This is the lowest part of a bench instrument's housing, round its base plate. x from the middle, y from the front, z from the bench, in mm.
- Hood above, from z 60: 417 wide (410 in front), 381 deep, corner radii 28 in front, 34 behind. Its apron hangs down to z 38.5 at y 12 to 16, x ±175.5.
- Door recess: x ±176, y 0 to 12.
- The door's tail, x ±95, swings at 17 radius about an axis at y 13, z 41.5.
- Base plate: underside z 38.5.
- Four rubber feet, 18 high; their M5 studs screw into the base plate at x ±170, y 32 and 345. They carry 21 kg.
- Hood screws, heads 7.6 wide under the base plate at x ±197, y 70 and 245, are driven from below.
- Tooling for the whole housing: below 20,000 euros.
- 300 a year.

At 300 a year and with little money for tooling, the skirt is cast in polyurethane in a soft tool. All its walls and holes run vertically, so two tool halves are enough and no slides are needed. The walls are 4 mm thick, the floor 5 mm.

The feet clamp the skirt to the base plate. Round each stud a 10 mm boss reaches from the foot to the plate, 20.5 mm, and passes the weight on: 21 x 9.81 / 4 = 52 N on 55 mm² is about 1 MPa.

In front the wall is left out above the floor, because the door's tail swings through there. Its corner comes down to z 41.5 − 17 = 24.5, and the floor's top at z 23 leaves 1.5 mm. Four 10 mm holes in the floor let a screwdriver and the screws' heads through to the hood's fixings. The middle of the floor is open over 300 x 286 mm.

The part in OpenSCAD (millimetres):

```openscad
// Skirt.

$fn = 96;

WIDTH = 417;
REAR = 381;
WALL = 4;
FOOT_H = 18;
SKIRT_TOP = 60;
CORNER = [205, 46];
FRONT_R = 28;
REAR_R = 34;
RECESS = 176;
RECESS_Y = [12, 21];
BASE_Z = 38.5;
FEET = [for (x = [-170, 170], y = [32, 345]) [x, y]];
HOOD_SCREWS = [for (x = [-197, 197], y = [70, 245]) [x, y]];
CLEARANCE = 5.5;  // M5
eps = 0.01;

module block(xs, ys, zs) {
    translate([xs[0], ys[0], zs[0]])
        cube([xs[1] - xs[0], ys[1] - ys[0], zs[1] - zs[0]]);
}

module rounded(us, vs, radius) {
    offset(r = radius)
        offset(delta = -radius)
            translate([us[0], vs[0]])
                square([us[1] - us[0], vs[1] - vs[0]]);
}

// The sides lean in from CORNER[1] to the front, where they are CORNER[0] from the middle.
module plan() {
    lean = WIDTH / 2 - CORNER[0];
    front_x = CORNER[0] + FRONT_R * (lean - norm([lean, CORNER[1]])) / CORNER[1];
    hull() {
        for (s = [-1, 1]) {
            translate([s * front_x, FRONT_R]) circle(FRONT_R);
            translate([s * (WIDTH / 2 - REAR_R), REAR - REAR_R]) circle(REAR_R);
        }
        translate([-WIDTH / 2, CORNER[1]])
            square([WIDTH, REAR - REAR_R - CORNER[1]]);
    }
}

module tray() {
    difference() {
        translate([0, 0, FOOT_H])
            linear_extrude(SKIRT_TOP - FOOT_H) plan();
        translate([0, 0, FOOT_H + 5])
            linear_extrude(SKIRT_TOP - FOOT_H) offset(delta = -WALL) plan();
    }
}

difference() {
    union() {
        tray();
        block([-RECESS - WALL, RECESS + WALL], [0, RECESS_Y[0] + WALL], [FOOT_H, SKIRT_TOP]);
        for (at = FEET)
            translate([at[0], at[1], FOOT_H]) cylinder(r = 5, h = BASE_Z - FOOT_H);
    }

    // recess in the front
    block([-RECESS, RECESS], [-1, RECESS_Y[0] + WALL + eps], [FOOT_H + 5, SKIRT_TOP + 1]);
    block([-RECESS, RECESS], [-1, RECESS_Y[0]], [FOOT_H - 1, SKIRT_TOP + 1]);

    // opening in the floor
    linear_extrude(BASE_Z) rounded([-150, 150], [55, REAR - 40], 10);

    for (at = FEET)
        translate([at[0], at[1], FOOT_H - 1]) cylinder(d = CLEARANCE, h = BASE_Z - FOOT_H + 2);

    // for the screwdriver
    for (at = HOOD_SCREWS)
        translate([at[0], at[1], BASE_Z - 25]) cylinder(d = 10, h = 25);
}
```
